On a submersible crawler each track module swings about its own drive axle. This part passes through the hull wall, carries the module and houses the turning axle. Distances are from the wall's outer face.

- Wall: 21 mm thick, 44 mm bore. Bushes: 44.2 bore from 6.8 inside to 1.5 outside; 40.25 bore from 15 to 22.5 inside.
- Axle: 12 mm, in two 28 x 8 bearings at 7 to 15 and 25 to 33 inside.
- Swing gear: 36 mm hexagon bore, 22.6 to 30.6 inside, with a flat facing 10° anticlockwise from the module's length, seen from outside; up to 77 N m.
- Module plate: 8.24 to 13 outside, with a 36 mm centring bore, four M4 clearance holes at 45° to the module's length and two 5 mm pin holes square to it, all on a 52 circle.
- Room: 37 inside to 23 outside.
- Keep out water at 0.25 MPa along both axle and wall. It pushes the part inward with 380 N.
- 100 a year.

Two motions share one hole, so bearings and seals have to be concentric. I turn the journals, bearing seat and swing seal groove in one chucking from 6061-T6. The hexagon and holes follow, and hard anodising gives the journals a wearing skin.

The diameters grow outward, 35, 40, 43.6 and 43.94 mm, so the part slides in from outside. The 43.6 land beside the swing O-ring stays clear of the hull, and only the bushes bear. A flange takes the water's push. A circlip groove at the inner end stops the part from coming out.

Round the axle, the bore has two O-ring grooves and a 22 mm seat for a lip seal. Between the grooves, grease enters at one side until it shows at the other.

Two pins carry the swing torque into the plate: 77 / (2 × 0.026) = 1,480 N each. Torsion in the hexagon, taken as a 36/28 tube, is only 13 MPa.

The model, in OpenSCAD:

```openscad
// Cartridge. z runs outward along the axle from the hull's middle, so the wall's outer face is at z = 104; x runs along the module.

$fn = 96;
eps = 0.01;

LEAD = 0.4;
GROOVE_W = 2.65;
GROOVE_H = 1.6;
SLIP = 0.06;
TIGHT = 0.01;
SOFT_PLAY = 0.25;
THICK = 4.76;
HULL_W = 208;
HULL_Y = HULL_W / 2;
WALL = 21;
BAY_Y = HULL_Y - WALL;
TRACK_Y = 138;
PLATE_GAP = 42;
INNER_Y = TRACK_Y - PLATE_GAP / 2;
INNER_FACE = INNER_Y - THICK;
SHAFT_D = 12;
BEARING_D = 28;
BEARING_W = 8;
BEARING_Y = [71, 89];
SWING_BORE = 44;
SWING_LAND = 43.6;  // the land beside the seal stays clear of the hull: only the bushes bear
SWING_NECK = 40;
SWING_FLATS = 36;
SWING_NOSE = 35;
BUSH_L = 7;
BUSH_FLANGE = 1.5;
CARTRIDGE_Y = [67.5, 124];
FLANGE_D = 64;
FLANGE_SCREW_R = 26;
PILOT_D = 36;
FLANGE_Y = HULL_Y + BUSH_FLANGE + SOFT_PLAY;
FLANGE_PIN_D = 5;
SWING_SEAL_Y = 93.5;
SHAFT_SEAL_Y = [104, 113.5];
GREASE_Y = 109;
LIP_D = 22;  // shaft seal DIN 3760 12 x 22 x 7
LIP_W = 7;
SECTOR_Y = [73.4, 81.4];
SHIM_T = 1;
CLIP_35 = [33, 1.5];
CLIP_28 = [29.4, 1.2];
SWING_ANGLE = 140;

start = CARTRIDGE_Y[0];
end = CARTRIDGE_Y[1];

function ramp(d, beside, small = 0.5) =
    beside > d && beside - d < small ? max(1, 2 * (beside - d)) : 0;

function side(z0, steps) = [
    for (i = [0 : len(steps) - 1])
        let (d = steps[i][0],
             top = steps[i][1],
             below = i > 0 ? steps[i - 1] : [0, z0],
             above = i < len(steps) - 1 ? steps[i + 1][0] : 0)
        each [[d / 2, below[1] + ramp(d, below[0])], [d / 2, top - ramp(d, above)]]
];

function reversed(list) = [for (i = [len(list) - 1 : -1 : 0]) list[i]];

function broken_corners(corners, lead) = let (n = len(corners)) [
    for (i = [0 : n - 1])
        let (b = corners[i],
             to_a = corners[(i + n - 1) % n] - b,
             to_c = corners[(i + 1) % n] - b,
             size = min(lead, 0.4 * norm(to_a), 0.4 * norm(to_c)))
        each cross(-to_a, to_c) > -to_a * to_c
            ? [b + to_a / norm(to_a) * size, b + to_c / norm(to_c) * size]
            : [b]
];

// Turned piece from z0 upward: [diameter, up to z] for each step. Outer corners get a lead-in, small steps a ramp.
module stepped(z0, outside, inside, lead = LEAD) {
    rotate_extrude()
        polygon(broken_corners(concat(side(z0, outside), reversed(side(z0, inside))), lead));
}

module groove(d0, d1, middle, width = GROOVE_W) {
    rotate_extrude()
        translate([d0 / 2, middle - width / 2])
            square([(d1 - d0) / 2, width]);
}

module spigot_groove(bore, middle) {
    groove(bore - 2 * GROOVE_H, bore + 1, middle);
}

module flange_hole(d, angle) {
    rotate([0, 0, angle])
        translate([FLANGE_SCREW_R, 0, FLANGE_Y - 1])
            cylinder(d = d, h = INNER_FACE - FLANGE_Y + 2);
}

difference() {
    stepped(start,
        [[SWING_NOSE, SECTOR_Y[0] + 0.2],
         [SWING_NECK, BAY_Y + BUSH_L],
         [SWING_LAND, HULL_Y - BUSH_L + 1],
         [SWING_BORE - SLIP, FLANGE_Y],
         [FLANGE_D, INNER_FACE],
         [PILOT_D - SLIP, end]],
        [[BEARING_D + TIGHT, BEARING_Y[1] + BEARING_W],
         [20, BEARING_Y[1] + BEARING_W + 1],
         [SHAFT_D + 0.2, end - LIP_W - 0.3],
         [LIP_D, end]]);

    spigot_groove(SWING_BORE, SWING_SEAL_Y);
    for (y = SHAFT_SEAL_Y)
        groove(SHAFT_D, SHAFT_D + 2 * GROOVE_H + 0.2, y);
    groove(CLIP_35[0], SWING_BORE, SECTOR_Y[0] - SHIM_T - CLIP_35[1] / 2, CLIP_35[1] + 0.1);
    groove(SHAFT_D, CLIP_28[0], BEARING_Y[0] - CLIP_28[1] / 2, CLIP_28[1] + 0.1);

    // hexagon that the swing gear drives
    for (i = [0 : 5])
        rotate([0, 0, 90 - SWING_ANGLE + i * 60])
            translate([SWING_FLATS / 2, -SWING_NECK / 4, start - eps])
                cube([4, SWING_NECK / 2, SECTOR_Y[1] - start + eps]);

    for (i = [0 : 3])
        flange_hole(4, 45 + i * 90);
    // spring pins take the swing torque into the plate
    for (angle = [90, 270])
        flange_hole(FLANGE_PIN_D, angle);

    // grease goes in at one side until it shows at the other
    translate([0, 0, GREASE_Y])
        rotate([0, 90, 0])
            cylinder(d = 2.5, h = FLANGE_D + 2 * eps, center = true);
    for (angle = [0, 180])
        rotate([0, 0, angle])
            translate([FLANGE_D / 2 - 6, 0, GREASE_Y])
                rotate([0, 90, 0])
                    cylinder(d = 3, h = 6 + eps);
}
```
